This tube is the swan-neck of a swivelling faucet spout: it should rise before it falls. Zero is where the swivel's upright axis meets the axis of the collar that the tube leaves from, horizontally.

The collar's socket is 17.6 mm across, with its floor 19 mm and its mouth 29 mm from zero. At the far end an outlet fitting takes the tube in a socket 17.14 mm across and 4 mm deep; the water leaves 15.8 mm beyond the tube's end.

That mouth must be at least 140 mm from the swivel's axis and no more than 30 mm below zero. The jet may lean up to 15 degrees from vertical. Nothing may rise more than 60 mm above zero.

Someone will hang 100 N on the mouth. Water is at up to 80 °C. Both ends are joined for good and must not leak. 20,000 a year.

A bent tube keeps the bore smooth and the wall thin. C260 brass is ductile enough for tight bends and brazes well. The stock size of 17.46 mm fits the collar's socket with 0.07 mm a side; its wall is 1 mm.

Two mandrel bends of 30 mm radius, 1.7 diameters, make the line: 35 degrees up, then 113 degrees over. The straights before and between them, 44 and 33 mm, give the bender something to clamp.

The mouth ends up 158 mm from the axis and 14 mm below zero, the crest 38.5 mm above it, and the jet leans 12 degrees.

The 5 mm straight tail is longer than the outlet's socket. Bending can leave it slightly oval, so its last 4.2 mm is cut round to 17 mm, which leaves a 0.77 mm wall.

Bending is worst at the collar's mouth: 100 × 129 / 201 mm³ = 64 MPa.

The part in FreeCAD (millimetres):

```python
"""Spout tube. The origin is at the floor of the collar's socket; the swivel's axis is at x = 19."""

import math

import FreeCAD as App
import Part
from FreeCAD import Vector

TUBE_D, TUBE_WALL, BEND_R, RISE, DROP = 17.462, 1, 30, 35, 113  # 11/16 inch, the nearest stock tube
TUBE_RUN = 44
TUBE_SLOPE = 33
TUBE_TAIL = 5
TUBE_END_D, TUBE_END_L = 17, 4.2  # the straight tail is cut truly round for the ferrule


def polar(length, angle):
    """The step of a given length at an angle in the XZ plane."""
    a = math.radians(angle)
    return Vector(length * math.cos(a), 0, length * math.sin(a))


def bend(start, end):
    """The step from one angle to another around a bend."""
    return polar(BEND_R, end) - polar(BEND_R, start)


# The tube's centre line; it leaves the collar along -x.
p0 = Vector(0, 0, 0)
p1 = Vector(-TUBE_RUN, 0, 0)
p2 = p1 + bend(-90, -90 - RISE)
p3 = p2 + polar(TUBE_SLOPE, 180 - RISE)
p4 = p3 + bend(90 - RISE, 90 - RISE + DROP)
p5 = p4 + polar(TUBE_TAIL, 180 - RISE + DROP)
swan_neck = Part.Wire([
    Part.LineSegment(p0, p1).toShape(),
    Part.Arc(p1, p1 + bend(-90, -90 - RISE / 2), p2).toShape(),
    Part.LineSegment(p2, p3).toShape(),
    Part.Arc(p3, p3 + bend(90 - RISE, 90 - RISE + DROP / 2), p4).toShape(),
    Part.LineSegment(p4, p5).toShape(),
])


def sweep(radius):
    """A solid round bar along the centre line."""
    profile = Part.Wire([Part.makeCircle(radius, p0, Vector(1, 0, 0))])
    return swan_neck.makePipeShell([profile], True, False)


tube = sweep(TUBE_D / 2).cut(sweep(TUBE_D / 2 - TUBE_WALL))

back = p4 - p5
end_cut = Part.makeCylinder(TUBE_D / 2 + 1, TUBE_END_L, p5, back).cut(
    Part.makeCylinder(TUBE_END_D / 2, TUBE_END_L, p5, back)
)

result = tube.cut(end_cut)
Part.show(result)
```
